This plate closes the chassis of an indoor delivery robot and carries its tower. Datum: floor under the robot's middle, y rearward, mm. Its underside lies at z 186.

- Chassis walls below: M5 at (±97; -190, -111, 111, 190).
- Tower's neck above: M5 at (±97, -111), (±97, 14), (±144, -111), (±144, 14).
- Wheel posts: M5 at (±130, ±47). Spring seats: M4 at (±130, 0), pushing up with 96 N, and up to 370 N in a hard bump.
- Tyres 165 x 44, shoulders rounded by 9, at x ±175, top at z 165; they rise 16, then squeeze a 10 mm rubber buffer.
- Motor driver underneath, M4 at 130 x 60 round (0, -45); it must shed heat.
- Scanners and camera on top: M3 at 46 x 46 round (0, -166); (-14, 46), (14, 74); (±17, -212). A 12 mm plug passes at (0, 60).
- Cable grommets 32 x 16 at (98, -14), (56, -166).
- Hand access from above: x ±75, behind y 100.
- Cover walls at x ±206 need backing.
- 4,000 a year.

The motor driver decides the material. Bolted flat against 4 mm of 5052 aluminium, it has the whole plate as its heat sink. Everything else is a pattern of holes in one plane, so the plate is laser cut and never bent.

The tyres need windows. With its buffer squeezed to half, a tyre's top stands at 165 + 16 + 5 = 186, exactly the underside. A 44 x 56 opening over each lets it go on rising. Its round shoulders keep it off the sides: with its top 3 mm in, it is 39 wide and 44 long at the underside.

Springs and posts fasten close together at x ±130, with the neck's screws at x ±144 and ±97 on either side, so the spring force has a short way to the tower. Where no chassis wall lies below the neck's screws, the holes take clinch nuts.

A 158 mm wide bay is cut out from y 98 rearward, for a hand at the plugs below. The outline, 406 wide, stops 3 mm short of the cover walls, so a pushed wall soon rests on its edge.

The model, in FreeCAD:

```python
"""Deck."""

import FreeCAD as App
import Part
from FreeCAD import Vector

SIDES = (-1, 1)
FAR = 300  # beyond the footprint, for cuts that run right through
WALL = 3
FRONT_SLOT_Y, REAR_SLOT_Y = -132, 35  # their back walls
LIDAR_Y = -166
CAMERA_Y = -212
REAR_LIDAR_Y = 60
REAR_LIDAR_SOCKET_D = 12
THICK = 3
CLEAR = {3: 3.4, 4: 4.5, 5: 5.5, 6: 6.6}  # ISO 273 medium
CLINCH_HOLE = {3: 4.2, 4: 5.4, 5: 6.4}
WAY_L = 32
WAY_W = 16
LEDGE_ROOT_Y = 98
BULKHEAD_X = 112
DECK_Z, DECK_T, DECK_HALF_W, DECK_HALF_D = 186, 4, 203, 224  # its edges back the shells' side walls
DECK_TOP = DECK_Z + DECK_T
TYRE_WINDOW = (44, 56, 4)  # a tyre stays clear of the deck however far its buffer is squeezed
NECK_HOLE = 15
NECK_YS = (FRONT_SLOT_Y + WALL, REAR_SLOT_Y - WALL)
BRIDGE_X = 79
DRIVER_Y = -45
WHEEL_W = 44
TRACK = 350
CARRIER_X = 130
POST_Y = 47


def grid(a, b):
    """The four corners of a rectangular hole pattern."""
    return [(i * a / 2, j * b / 2) for i in SIDES for j in SIDES]


def both(points):
    """Screws on the right side, and their mirror images on the left."""
    return [(s * x, y) for s in SIDES for x, y in points]


DECK_POST_SCREWS = both([(CARRIER_X, e * POST_Y) for e in SIDES])
DECK_SEAT_SCREWS = both([(CARRIER_X, 0)])
REAR_LIDAR_HOLES = [(-14, -14), (14, 14)]
REAR_LIDAR_SCREWS = [(x, REAR_LIDAR_Y + y) for x, y in REAR_LIDAR_HOLES]
DRIVER_HOLES = grid(130, 60)
LIDAR_HOLES = grid(46, 46)
CAMERA_HOLES = [(-17, 0), (17, 0)]
DRIVER_SCREWS = [(x, DRIVER_Y + y) for x, y in DRIVER_HOLES]
LIDAR_SCREWS = [(x, LIDAR_Y + y) for x, y in LIDAR_HOLES]
CAMERA_SCREWS = [(x, CAMERA_Y + y) for x, y in CAMERA_HOLES]
DECK_SCREW_X, NECK_SCREW_X = BULKHEAD_X - 15, (TRACK - WHEEL_W) / 2 - 9  # inside the tyres' tracks
NECK_FOOT_YS = [y - e * (THICK + NECK_HOLE) for e, y in zip(SIDES, NECK_YS)]
DECK_SCREWS = both([(DECK_SCREW_X, y) for y in (-190, 111, 190)])
NECK_BULKHEAD_SCREWS = both([(DECK_SCREW_X, NECK_FOOT_YS[0])])
NECK_NUT_SCREWS = both([(NECK_SCREW_X, NECK_FOOT_YS[0]), (NECK_SCREW_X, NECK_FOOT_YS[1]), (DECK_SCREW_X, NECK_FOOT_YS[1])])
TRUNK_Y = -14
DECK_WAYS = [(98, TRUNK_Y), (56, LIDAR_Y)]
CUT_Z0, CUT_Z1 = DECK_Z - 1, DECK_TOP + 1


def holes(screws, d):
    """A hole under each screw of a pattern."""
    return [Part.makeCylinder(d / 2, CUT_Z1 - CUT_Z0, Vector(x, y, CUT_Z0)) for x, y in screws]


def cable_ways(pattern):
    """An oblong hole for each grommet of a pattern."""
    r = WAY_W / 2
    c = WAY_L / 2 - r
    a, b = Vector(r, -c, CUT_Z0), Vector(r, c, CUT_Z0)
    p, q = Vector(-r, c, CUT_Z0), Vector(-r, -c, CUT_Z0)
    outline = Part.Wire([
        Part.LineSegment(a, b).toShape(),
        Part.Arc(b, Vector(0, c + r, CUT_Z0), p).toShape(),
        Part.LineSegment(p, q).toShape(),
        Part.Arc(q, Vector(0, -c - r, CUT_Z0), a).toShape(),
    ])
    slot = Part.Face(outline).extrude(Vector(0, 0, CUT_Z1 - CUT_Z0))
    return [slot.translated(Vector(x, y, 0)) for x, y in pattern]


def prism(half_w, half_d, r, z0, z1):
    """An upright solid with round corners about the robot's axis."""
    solid = Part.makeBox(2 * half_w, 2 * half_d, z1 - z0, Vector(-half_w, -half_d, z0))
    uprights = [e for e in solid.Edges if abs(e.CenterOfMass.z - (z0 + z1) / 2) < 1e-6]
    return solid.makeFillet(r, uprights)


deck = prism(DECK_HALF_W, DECK_HALF_D, 60, DECK_Z, DECK_TOP)

# open over the power board, for a hand at its plugs and fuse
opening = prism(BRIDGE_X, FAR / 2, 12, CUT_Z0, CUT_Z1)
cuts = [opening.translated(Vector(0, LEDGE_ROOT_Y + FAR / 2, 0))]

window_w, window_d, window_r = TYRE_WINDOW
window = prism(window_w / 2, window_d / 2, window_r, CUT_Z0, CUT_Z1)
cuts += [window.translated(Vector(s * TRACK / 2, 0, 0)) for s in SIDES]

cuts += holes([(0, REAR_LIDAR_Y)], REAR_LIDAR_SOCKET_D + 0.5)
cuts += holes(DECK_SCREWS + NECK_BULKHEAD_SCREWS + DECK_POST_SCREWS, CLEAR[5])
cuts += holes(NECK_NUT_SCREWS, CLINCH_HOLE[5])
cuts += holes(DRIVER_SCREWS + DECK_SEAT_SCREWS, CLEAR[4])
cuts += holes(LIDAR_SCREWS + REAR_LIDAR_SCREWS + CAMERA_SCREWS, CLEAR[3])
cuts += cable_ways(DECK_WAYS)

result = deck.cut(cuts)
Part.show(result)
```
